Design the rail that guides a sweeper's dirt bin and holds up its rear. Heights count from the floor and lengths rearward from the drive axle. The rail joins a bulkhead at −8 mm and a shelf whose top is at 46 mm and which ends at 140 mm. It carries a 30 mm stud roller with an M8 thread at 305 mm, 61 mm high; the wheel's middle is 23 mm beside the rail. The bin's channel passes over it, 44.5 mm wide with its roof at 76 mm. The full bin weighs 27 kg, its middle lies at 180 mm, and two such rails share it, 132 N each. As it is drawn out, rollers above it at 232 mm hold its front down until it has come 232 mm, so up to 132 N × 180 / 73 = 325 N may rest on the roller. The tail must stay clear of 7 degree ramps. 3,000 a year.

This is a cantilever 165 mm long, from the end of the shelf to the roller. A strip of 6 mm S235 on edge, 26 mm high, has a section modulus of 6 × 26² / 6 = 676 mm³. The load gives 325 N × 165 mm / 676 mm³ = 79 MPa, and the tip sinks about 0.3 mm. With the bin home it sinks less than 0.1 mm, so the bin stays level. The wheel's offset adds 32 MPa of shear; together that is about 97 MPa, against a yield strength of 235 MPa.

The top edge lies at 72 mm, 4 mm under the channel's roof: the bin runs on the roller and does not scrape on the rail. Behind the shelf the lower edge rises by 4 mm toward the tail, which helps on ramps. The rear corners have 8 mm radii so that the channel finds its way over them.

The profile is laser-cut flat, with no bends. The M8 thread for the roller's stud is tapped straight into the plate, and the rail is powder-coated after welding.

The part in CadQuery (millimetres):

```python
"""Bin rail. It runs in a channel of the bin's floor, and carries a roller behind the middle of a full bin.

It is drawn lying on its side: x runs rearward from the drive axle, and y up from the floor.
"""

import cadquery as cq

BIN_FLOOR_Z = 46

FRAME_T = 6
PLATE_T = 4
BULKHEAD_Y = -12
BIN_ROLLER_AT = (305, 61)


end, top = BIN_ROLLER_AT[0] + 12, BIN_ROLLER_AT[1] + 11

result = (
    cq.Workplane("XY")
    .polyline([
        (BULKHEAD_Y + PLATE_T, BIN_FLOOR_Z),
        (140, BIN_FLOOR_Z),
        (end, BIN_FLOOR_Z + 4),
        (end, top),
        (BULKHEAD_Y + PLATE_T, top),
    ])
    .close()
    .moveTo(*BIN_ROLLER_AT)
    .circle(8 / 2)
    .extrude(FRAME_T)
    .edges("|Z and >X")
    .fillet(8)
)
```
